We need the beam that ties the two sides of a small aluminium-framed catamaran together under the front of its deck, 25 a year, for salt spray. Measured from the centreline, it stands on 40 mm square posts at ±542 mm. The deck and two 25 mm wide cover bearers at ±535 lie on top, 40 mm above the posts' ends, and M6 screws hold the deck at ±213 and ±485. Flush with the posts' tops, two 8 mm plates of a lifting arm hang from its underside at ±307, pulling down with up to 1,400 N to port and 600 N to starboard, and a battery tray hangs on M6 screws at ±240 with 90 N each. Side covers limit the beam to ±575.

This is a beam on two posts 1,084 mm apart, with its main loads 235 mm in from each. A 40 × 40 × 3 tube in 6061-T6 fills the given height, welds to posts, plates and bearers, and needs only sawing and drilling.

The port load governs. The moment is about 300 N m near the battery screw. There a 9 mm hole cuts the section modulus from about 4,850 to 4,100 mm³, so the stress is 73 MPa. At the port plate's weld, where heat has softened the metal, the full section sees about 60 MPa.

The 3 mm wall is too thin for a good M6 thread, and the inside can't be reached with a spanner. So the six 9 mm holes, four on top and two below, take flush rivet nuts. All are drilled in one jig. The tube is 1,140 mm long, which covers the posts and stays 5 mm inside the limit at each end.

The part in build123d (millimetres):

```python
"""Front crossmember."""

from build123d import *

TUBE = 40
TUBE_WALL = 3
TUBE_R = 4
CROSS_L = 1140
MID_X, FRONT_X = 485, 685
RIVET_NUT = {6: (9, 14), 8: (11, 16)}  # hole, length
CAP_SCREW = (FRONT_X, 485)
DECK_SCREWS = [(x, 213) for x in (22, MID_X, FRONT_X)]
BATTERY_TRAY_Y = 221
BATTERY_SCREW_Y = BATTERY_TRAY_Y + 19
FORE = (1, 0, 0)
PORT = (0, 1, 0)
UP = (0, 0, 1)
DOWN = (0, 0, -1)
SIDES = (-1, 1)  # starboard, port
UNDER = (Align.CENTER, Align.CENTER, Align.MAX)


def seat(point, up=UP, across=None):
    """A place on a face, its Z pointing out of the work."""
    return Location(Plane(point, x_dir=across or (PORT if abs(Vector(up).X) > 0.5 else FORE), z_dir=up))


def holes(places, d, depth):
    with Locations(*places):
        Cylinder(d / 2, depth, align=UNDER, mode=Mode.SUBTRACT)


def box_section(w, h, wall=TUBE_WALL, radius=TUBE_R):
    with BuildSketch() as sketch:
        RectangleRounded(w, h, radius)
        RectangleRounded(w - 2 * wall, h - 2 * wall, radius - wall, mode=Mode.SUBTRACT)
    return sketch.sketch


def rivet_holes(places, size=6, wall=TUBE_WALL):
    return places, RIVET_NUT[size][0], wall + 1


def cross_top(points):
    return [Pos(x, y, TUBE / 2) for x, y in points]


def cross_under(points):
    return [seat((x, y, -TUBE / 2), DOWN) for x, y in points]


TRAY_HANGERS = cross_under([(0, s * BATTERY_SCREW_Y) for s in SIDES])
FRONT_CROSS_HOLES = [rivet_holes(cross_top([(0, s * y) for y in (DECK_SCREWS[2][1], CAP_SCREW[1]) for s in SIDES]) + TRAY_HANGERS)]
plane = Plane.XZ.offset(-CROSS_L / 2)
section = (TUBE, TUBE)
length = CROSS_L
drilled = FRONT_CROSS_HOLES
wall = TUBE_WALL

profile = plane * box_section(*section, wall)
with BuildPart() as part:
    extrude(profile, length, dir=plane.z_dir)
    for row in drilled:
        holes(*row)

result = part.part
```
